A servo's lead leaves its metal case through a notch in the end wall, and this part seals and protects it there. Datum: the wall's outer face, on the lead's axis, mm.

- Lead: flat ribbon of three cores, each 1.3 across, side by side.
- Notch: 5.6 wide, from 1.3 below the axis to 2.1 above, where a flat joint face closes it.
- Wall: 1.6 thick up to 0.6 above the axis, 0.9 thick higher up. Its inner face is flat over a width of 7.6.
- Inside, the floor lies 2.3 below the axis, and a lip comes down to 0.8 above it.
- It may stand out up to 7 from the wall.
- Users tug and bend the lead. It must not pull out or chafe.
- Dust, damp wiping, traces of grease.
- The ribbon is threaded through by hand before it is soldered.
- 3,000 a year.

Sealing, grip and bending all call for rubber, and grease calls for nitrile. It is moulded in one piece, with a slide that forms the passage.

A collar 7.6 mm wide and 1.2 thick sits behind the wall. It overlaps the notch by 1 mm at each side and about as much below, so a tug pulls it against metal. Floor and lip shut it in with 0.05 mm at each.

The neck fills the notch. A bead round it, 0.6 mm wide and 0.25 proud, is squeezed when the joint closes, and makes the seal.

The passage is three 1.1 mm holes at 1.3 mm pitch, joined by a slot, so it grips each core by 0.2 mm. A funnel at the outer end helps in threading the ribbon. Under the lip the passage is open at the top, as too little height is left there for rubber over the cores.

Outside, behind a rib of 6.6 x 4.2 mm, a boot tapers from 6.1 x 3.7 to 5.6 x 3 mm and ends 5.7 mm from the wall, to soften the bend.

CAD program (CadQuery, mm):

```python
"""Grommet. The origin lies on the end face of the case, in the middle of the lead."""

import cadquery as cq

BASE_Z = 0.2  # the servo stands on its screw heads
COVER_H = 5.4
SEAM_Z = BASE_Z + COVER_H
WALL = 0.9
LEAD_IN = 0.3
LIP_H = 1.3
COVER_FLOOR = 1
TRAY_INSET = 0.7
EDGE = 0.1
LEAD_Z, WIRE_D = 3.5, 1.3
GROMMET_OUT, GROMMET_GAP, GROMMET_W, GROMMET_H, GROMMET_STEP, GROMMET_RIB = 5.7, 0.5, 6.6, 4.2, 0.25, 1.2
GROMMET_R, BOOT_TIP_W, BOOT_TIP_H = 0.5, 5.6, 3
NECK_W, NECK_UNDER = 5.6, 1.3  # the part in the cover's notch
ANCHOR_W, ANCHOR_T, ANCHOR_PLAY = 7.6, 1.2, 0.05  # the collar behind the wall, shut in between the cover's floor and the lip
BEAD_W, BEAD_H, LEAD_GRIP, LEAD_WEB = 0.6, 0.25, 0.2, 0.6  # the bead seals in the notch, and the passage grips the lead
UP = (True, True, False)


def rounded_rect(width, height):
    return cq.Sketch().rect(width, height).vertices().fillet(GROMMET_R)


def passage_outline():
    """The way for the ribbon through the grommet, tight on its three cores."""
    return (
        cq.Sketch()
        .rarray(WIRE_D, 1, 3, 1)
        .circle((WIRE_D - LEAD_GRIP) / 2)
        .reset()
        .rect(2 * WIRE_D, LEAD_WEB)
        .clean()
    )


def passage_mouth():
    """The funnel at the grommet's tip, through which the ribbon is threaded."""
    flare = 2 * EDGE
    return (
        cq.Workplane("YZ", origin=(GROMMET_OUT - 2 * LEAD_IN, 0, 0))
        .slot2D(3 * WIRE_D, WIRE_D)
        .workplane(offset=2 * LEAD_IN)
        .slot2D(3 * WIRE_D + 2 * flare, WIRE_D + 2 * flare)
        .loft()
    )


inner, ribbon = WALL + TRAY_INSET, 3 * WIRE_D - LEAD_GRIP
under, over = LEAD_Z - BASE_Z - COVER_FLOOR - ANCHOR_PLAY, SEAM_Z - LIP_H - LEAD_Z - ANCHOR_PLAY
inward = (False, True, False)

rib = (
    cq.Workplane("YZ", origin=(GROMMET_GAP, 0, 0))
    .placeSketch(rounded_rect(GROMMET_W, GROMMET_H))
    .extrude(GROMMET_RIB)
)
boot_x = GROMMET_GAP + GROMMET_RIB
boot = (
    cq.Workplane("YZ", origin=(boot_x, 0, 0))
    .placeSketch(
        rounded_rect(GROMMET_W - 2 * GROMMET_STEP, GROMMET_H - 2 * GROMMET_STEP),
        rounded_rect(BOOT_TIP_W, BOOT_TIP_H).moved(cq.Location(cq.Vector(0, 0, GROMMET_OUT - boot_x))),
    )
    .loft()
)

# Neck in the cover's notch, and the collar behind the wall; under the lip both are open to the ribbon
neck = (
    cq.Workplane("XY", origin=(-inner, 0, -NECK_UNDER))
    .box(GROMMET_GAP + inner, NECK_W, NECK_UNDER + over, centered=inward)
    .union(
        cq.Workplane("XY", origin=(-WALL, 0, -NECK_UNDER))
        .box(GROMMET_GAP + WALL, NECK_W, 2 * NECK_UNDER, centered=inward)
    )
    .union(
        cq.Workplane("XY", origin=(-WALL, 0, 0))
        .box(WALL, NECK_W, SEAM_Z - LEAD_Z, centered=inward)
    )
)
bead = cq.Workplane("XY", origin=(-WALL / 2, 0, -NECK_UNDER - BEAD_H)).box(
    BEAD_W, NECK_W + 2 * BEAD_H, SEAM_Z - LEAD_Z + NECK_UNDER + 2 * BEAD_H, centered=UP
)
collar = cq.Workplane("XY", origin=(-inner - ANCHOR_T, 0, -under)).box(
    ANCHOR_T, ANCHOR_W, under + over, centered=inward
)
opening = cq.Workplane("XY", origin=(-inner - ANCHOR_T, 0, 0)).box(
    TRAY_INSET + ANCHOR_T, ribbon, over, centered=inward
)
passage = cq.Workplane("YZ").placeSketch(passage_outline()).extrude(GROMMET_OUT, both=True)

result = (
    rib.union(boot)
    .union(neck)
    .union(bead)
    .union(collar)
    .cut(opening)
    .cut(passage)
    .cut(passage_mouth())
)
```
